Two bevel gears sit one above the other on a vertical axis, and this shaft joins them. Their cone points are 270 mm apart; take the middle between them as datum. Each gear has a long sleeve that points to the datum and ends 11 mm from it. The bores are splined to ISO 14, 8 × 32 × 38, over the 93 mm behind those ends.

Horizontal shafts 38 mm in diameter cross at the cone points, so stay at least 30 mm away from these. Nothing else holds the shaft up or down. It carries 100 N m, 200 at a jam, at up to 1530 rpm, in a greased and closed space. One per machine, 40 a year.

Nothing but the two sleeves can locate the shaft, so I put a collar at its middle, 42 mm in diameter and 21.5 mm long. It lies between the sleeve ends, 0.25 mm off each face, and stops the shaft from dropping or climbing. A collar of 22 mm would fill the gap and have no end play: a few hundredths too much would press the gears apart and load their bearings.

Splines run from 26 to 88 mm on both sides, 62 mm in each gear. They centre on their flanks: the tops are 37.8 mm and the flats between the teeth 29.4 mm across, both clear of the bore. The ends stop at 90 mm, 45 mm short of the cone points.

The weakest section is the 28.4 mm relief beside the collar. At 200 N m it sees 16 T / (π d³) = 44 MPa, low for 42CrMo4. The shaft is turned, the splines are milled, and it is nitrided against fretting and ground.

CAD program (build123d, mm):

```python
"""Upright shaft. Joins the two bevel gears; z = 0 lies midway between their cone points."""

import math
from build123d import *

X, Y, Z = Vector(1, 0, 0), Vector(0, 1, 0), Vector(0, 0, 1)
KEEP = Mode.INTERSECT
PLAY = 0.05  # the spline teeth are so much thinner than their grooves, and their tops lie twice as much below the grooves' floors
UNDERCUT = (2, 0.3)  # width and depth of the relief at a shaft's shoulder
HOB_Z = 1042.5
SHAFT_Z = 615
SLEEVE_END = 124
END_PLAY = 0.25  # between the collar and the end of each sleeve, so that the collar can't press the gears apart
SPLINES, SPLINE_MINOR, SPLINE_MAJOR, SPLINE_WIDTH = 8, 32, 38, 6  # ISO 14
SPLINE_CORE, SPLINE_ROOT, SPLINE_NECK = 31.6, 29.4, 29  # all are centred on the flanks: the core of long shafts, root and neck of short ones
BULL_MODULE, BULL_TEETH, PINION_TEETH = 3, 84, 21
PINION_Z = HOB_Z - BULL_MODULE * (BULL_TEETH + PINION_TEETH) / 2


def outline(points):
    """A face through corners (u, v) or (u, v, radius)."""
    turning = sum(a[0] * b[1] - b[0] * a[1] for a, b in zip(points, [*points[1:], points[0]]))
    with BuildSketch() as sketch:
        Polygon(*[p[:2] for p in (points if turning > 0 else points[::-1])], align=None)
        for u, v, radius in (p for p in points if len(p) > 2 and p[2]):
            fillet(sketch.vertices().sort_by_distance((u, v, 0))[0], radius)
    return sketch.sketch


def across(axis, place):
    """The sketch plane square to an axis: (y, z) across x, (x, z) across y, (x, y) across z."""
    return {"x": Plane.YZ.offset(place), "y": Plane.XZ.offset(-place), "z": Plane.XY.offset(place)}[axis]


def prism(shape, axis, start, end, mode=Mode.ADD, edges=(0, 0), draft=0):
    """Extrudes corners or a sketch along an axis; edges: the radius of the rim at the start and at the end."""
    way = {"x": X, "y": Y, "z": Z}[axis] * math.copysign(1, end - start)
    face = across(axis, start) * (outline(shape) if isinstance(shape, list) else shape)
    if draft and face.face().normal_at().dot(way) < 0:
        face = face.face().mirror(across(axis, start))
    with BuildPart() as feature:
        extrude(face, abs(end - start), dir=way, taper=draft)
        for radius, which in zip(edges, (0, -1)):
            if radius:
                fillet(feature.faces().sort_by(Axis((0, 0, 0), way))[which].outer_wire().edges(), radius)
    add(feature.part, mode=mode)


def turned(profile, place=Location(), mode=Mode.ADD):
    """Revolves corners (r, z) or (r, z, radius) about the z of a place."""
    face = Plane.XZ * outline(profile)
    with BuildPart() as feature:
        revolve(face, Axis.Z)
    add(place * feature.part, mode=mode)


def necked(start, steps, bore=0):
    """A shaft through steps (diameter, z of its end, and a pitch if it is threaded), with chamfered edges and undercut shoulders."""
    profile, z, sizes = [], start, [0, *(step[0] for step in steps), 0]
    for before, (d, end, *pitch), after in zip(sizes, steps, sizes[2:]):
        wide, deep = (2 * pitch[0], 0.8 * pitch[0]) if pitch else UNDERCUT
        for edge, way, other in ((z, 1, before), (end, -1, after)):
            lead, corner = deep if pitch else 0.4 if other else 1, [(d / 2, edge)]
            if other >= d + (0 if pitch else 1):
                corner = [(d / 2 - deep, edge), (d / 2 - deep, edge + way * wide), (d / 2, edge + way * wide)]
            elif other < d - 1:
                corner = [(d / 2 - lead, edge), (d / 2, edge + way * lead)]
            profile += corner[::way]
        z = end
    turned([(bore / 2, start), *profile, (bore / 2, z)])


def spline_face(play=0, flats=False):
    with BuildSketch() as sketch:
        if flats:
            RegularPolygon(SPLINE_ROOT / 2, SPLINES, major_radius=False, rotation=180 / SPLINES)
        else:
            Circle((SPLINE_CORE if play else SPLINE_MINOR) / 2)
        for k in range(SPLINES // 2):
            Rectangle(2 * SPLINE_MAJOR, SPLINE_WIDTH - play, rotation=360 * k / SPLINES)
        Circle(SPLINE_MAJOR / 2 - 2 * play, mode=KEEP)
    return sketch.sketch


UPRIGHT_COLLAR = (PINION_Z - SHAFT_Z) / 2 - SLEEVE_END - END_PLAY
UPRIGHT_SPLINES = (UPRIGHT_COLLAR + END_PLAY + 15, (PINION_Z - SHAFT_Z) / 2 - 47)

start, end = UPRIGHT_SPLINES
with BuildPart() as shaft:
    necked(-end - 2, [(SPLINE_NECK, -UPRIGHT_COLLAR), (42, UPRIGHT_COLLAR), (SPLINE_NECK, end + 2)])
    for side in (-1, 1):
        prism(spline_face(PLAY, flats=True), "z", side * start, side * end)

result = shaft.part
```
